Copper strip 2.5 mm thick passes through a stamping die with a pierced 2.75 mm hole. One station presses a chamfer of 0.3 mm x 45 degrees into both ends of this hole. A punch does the upper end; this part does the lower.

- It stands in a die plate 25 mm thick, in a 5 mm bore that is widened to 7.5 mm over the lowest 5 mm. A hard flat plate lies underneath.
- The strip is pressed flat on the die plate, then lifted 3 mm to feed across.
- The punch's tip comes down to 1.5 mm above the die plate's face, on the same axis.
- Allow 3 kN downward, to be tested.
- The strip may arrive slightly off centre.
- It must not be pulled out when the strip lifts.
- 50 strokes a minute, 12 parts a year.

A 45 degree cone does the work. It is 3.35 mm across at the die face, which is the 2.75 mm hole plus two chamfers of 0.3 mm. It rises 1 mm to a tip of 1.35 mm. The narrow tip still enters a hole that is 0.7 mm off centre. It stays 0.5 mm below the punch's tip, and the lifted strip clears it by 2 mm.

The weakest loaded section is the foot of the cone: 3,000 N on 8.8 mm² is 340 MPa, repeated at every stroke. Hardened M2 carries that and keeps the cone sharp. The part is turned, hardened and ground, so cone and shank share one axis.

The shank is 4.98 mm across, and 0.02 mm of play in the bore keeps the chamfer centred. A head of 7 x 5 mm spreads the load on the plate below, 3,000 / 38.5 = 78 MPa. It is also too wide for the 5 mm bore, so the lifting strip cannot draw the anvil out.

The model, in FreeCAD:

```python
"""Chamfer anvil."""

import FreeCAD as App
import Part
from FreeCAD import Vector

PLAY = 0.04
SMALL_D = 2.75
DIE_T = 25
HEAD_H = 5
SHANK_D = 5
SHANK_HEAD_D = 7
HOLE_CHAMFER = 0.3


def turned(*profile):
    """Revolves a profile of (diameter, z) that is closed along the axis."""
    points = [(0, profile[0][1]), *profile, (0, profile[-1][1]), (0, profile[0][1])]
    wire = Part.makePolygon([Vector(d / 2, 0, z) for d, z in points])
    return Part.Face(wire).revolve(Vector(0, 0, 0), Vector(0, 0, 1), 360)


cone = SMALL_D + 2 * HOLE_CHAMFER
shank = SHANK_D - PLAY / 2
anvil = turned(
    (SHANK_HEAD_D, 0),
    (SHANK_HEAD_D, HEAD_H),
    (shank, HEAD_H),
    (shank, DIE_T - 0.3),
    (shank - 2 * 0.3, DIE_T),
    (cone, DIE_T),
    (cone - 2, DIE_T + 1),
)

result = anvil
Part.show(result)
```
